Along the top of a hand cart's near side panel, this piece guides one half of a telescopic handle. Lengths run back from the panel's front edge. The panel's outer face is 13 mm inside the sliding axis; its top edge is 8 mm below the axis and slopes away from 888 mm on. The handle tube is 22 mm across and slides 375 mm. When it is out, its tail is at 634 mm, a 7 mm screw head sticks out of its underside at 659 mm, and a 6 mm spring button must lock on the outer side at 697 mm. Only when fully in may the tube turn 90 degrees, which swings the screw head to the outside. The hand lifts with 140 N at 1,397 mm. A plug closes the rail's front end. A soft collar sits on its rear end, and a 3 mm peg in the collar snaps into the rail 5 mm from that end, 30 degrees above the middle of the outer side. The cart lives in salt air, and 3,000 of these are needed a year.

One profile can both guide the tube and reach the panel, so this is a 6063-T6 extrusion, sawn and machined: a 26 mm tube with a 2.5 mm fin flush against the sheet. The fin overlaps the panel by 27 mm and takes five rivets.

The 23 mm bore leaves 1 mm of play for the bow of two long pieces. The rail ends at 874 mm, so 240 mm of handle stays inside. The lift of 140 N x 523 mm = 73 Nm becomes a couple of about 305 N over that length.

An L-shaped slot, 8 mm wide, guides the screw head. Its long leg runs along the underside and sets both ends of the travel. Its short leg, at the front, opens to the outside and allows the quarter turn only there. A 6.5 mm hole in the outer wall takes the button. Ahead of the panel the fin is cut away, and a 3.2 mm hole low on the outside helps to drain the bore. Its lip is 3.7 mm above the bore's floor, so the last of the water leaves by the slot.

The model, in FreeCAD:

```python
"""Near rail. Along x, with y up and the outside toward +z. An L-shaped slot guides the head of the handle's stop screw."""

import math
import FreeCAD as App
import Part
from FreeCAD import Vector

RIVET_HOLE = 5.2
RAIL_D, RAIL_BORE = 26, 23  # the play takes up the bow of rail and tube
RAIL_X = (-25, 874)
RAIL_Z = 558
FIN_T, FIN_H, FIN_X, FIN_R, FIN_STUB, FIN_CUT_R = 2.5, 35, 5, 1, 13.5, 3
TOP_RIVET_X, TOP_RIVET_Z = (34, 275, 490, 690, 862), 533
COLLAR_TURN = 30
PEG_AT = 5
PEG_HOLE = 3.2
RAIL_DRAIN_X, RAIL_DRAIN_TURN = 250, -35
TRAVEL, OVERRUN, SLOT_W = 375, 1, 8  # the button snaps in before the stop screw meets the slot's end
STOP_HEAD = 7
STOP_X, BUTTON_X = 659, 697
CROSS_SLOT_X = STOP_X - TRAVEL + (SLOT_W - STOP_HEAD) / 2
SLOT_END_R, SLOT_Y = 8, -16.5
SLOT_X = CROSS_SLOT_X + 4.5, STOP_X + OVERRUN + STOP_HEAD / 2 - math.sqrt(SLOT_END_R**2 - (SLOT_Y + RAIL_BORE / 2) ** 2)
BUTTON_D = 6


def rail_section():
    """Tube with a tangent fin; its x is the height on the cart, its y points outward."""
    r = RAIL_D / 2
    fin_top = -r + FIN_T
    # centre of the fillet between fin and tube
    fillet_y = fin_top + FIN_R
    fillet_x = -math.sqrt((r + FIN_R) ** 2 - fillet_y**2)
    k = r / (r + FIN_R)
    fillet_mid = (math.atan2(-fillet_y, -fillet_x) - math.pi / 2) / 2
    corner = FIN_R * (1 - math.sqrt(0.5))

    def point(x, y):
        return Vector(RAIL_X[0], x, y)

    start = point(0, -r)
    p1 = point(-FIN_H + FIN_R, -r)
    p2 = point(-FIN_H, -r + FIN_R)
    p3 = point(-FIN_H, fin_top - FIN_R)
    p4 = point(-FIN_H + FIN_R, fin_top)
    p5 = point(fillet_x, fin_top)
    p6 = point(fillet_x * k, fillet_y * k)
    curves = [
        Part.LineSegment(start, p1),
        Part.Arc(p1, point(-FIN_H + corner, -r + corner), p2),
        Part.LineSegment(p2, p3),
        Part.Arc(p3, point(-FIN_H + corner, fin_top - corner), p4),
        Part.LineSegment(p4, p5),
        Part.Arc(
            p5,
            point(fillet_x + FIN_R * math.cos(fillet_mid), fillet_y + FIN_R * math.sin(fillet_mid)),
            p6,
        ),
        Part.Arc(p6, point(r, 0), start),
    ]
    return Part.Face(Part.Wire([c.toShape() for c in curves]))


def make_slot(a, b, r, height):
    """Slot with end centres a and b, raised along z."""
    along = (b - a).normalize() * r
    side = Vector(-along.y, along.x, 0)
    curves = [
        Part.LineSegment(a + side, b + side),
        Part.Arc(b + side, b + along, b - side),
        Part.LineSegment(b - side, a - side),
        Part.Arc(a - side, a - along, a + side),
    ]
    wire = Part.Wire([c.toShape() for c in curves])
    return Part.Face(wire).extrude(Vector(0, 0, height))


rail_length = RAIL_X[1] - RAIL_X[0]
rail = rail_section().extrude(Vector(rail_length, 0, 0))
bore = Part.makeCylinder(RAIL_BORE / 2, rail_length, Vector(RAIL_X[0], 0, 0), Vector(1, 0, 0))
rail = rail.cut(bore)

# the fin is cut back ahead of the panel
fin_cut = Part.makeBox(50, FIN_H, RAIL_D, Vector(FIN_X - 50, -FIN_STUB - FIN_H, -RAIL_D))
upright_edges = [e for e in fin_cut.Edges if e.BoundBox.ZLength > RAIL_D / 2]
fin_cut = fin_cut.makeFillet(FIN_CUT_R, upright_edges)
rail = rail.cut(fin_cut)

slot = make_slot(
    Vector(SLOT_X[0], SLOT_Y, -SLOT_W / 2),
    Vector(SLOT_X[1], SLOT_Y, -SLOT_W / 2),
    SLOT_END_R,
    SLOT_W,
)
rail = rail.cut(slot)

cross_slot = make_slot(
    Vector(CROSS_SLOT_X, -RAIL_D, -SLOT_W / 2),
    Vector(CROSS_SLOT_X, 0, -SLOT_W / 2),
    SLOT_W / 2,
    RAIL_D,
)
button_hole = Part.makeCylinder(BUTTON_D / 2 + 0.25, RAIL_D, Vector(BUTTON_X, 0, -SLOT_W / 2))
rail = rail.cut(cross_slot).cut(button_hole)

for x in TOP_RIVET_X:
    rivet_hole = Part.makeCylinder(RIVET_HOLE / 2, RAIL_D, Vector(x, TOP_RIVET_Z - RAIL_Z, -RAIL_D))
    rail = rail.cut(rivet_hole)

for x, turn in ((RAIL_X[1] - PEG_AT, COLLAR_TURN), (RAIL_DRAIN_X, RAIL_DRAIN_TURN)):
    angle = math.radians(turn)
    hole = Part.makeCylinder(
        PEG_HOLE / 2, RAIL_D, Vector(x, 0, 0), Vector(0, math.sin(angle), math.cos(angle))
    )
    rail = rail.cut(hole)

result = rail.removeSplitter()
Part.show(result)
```
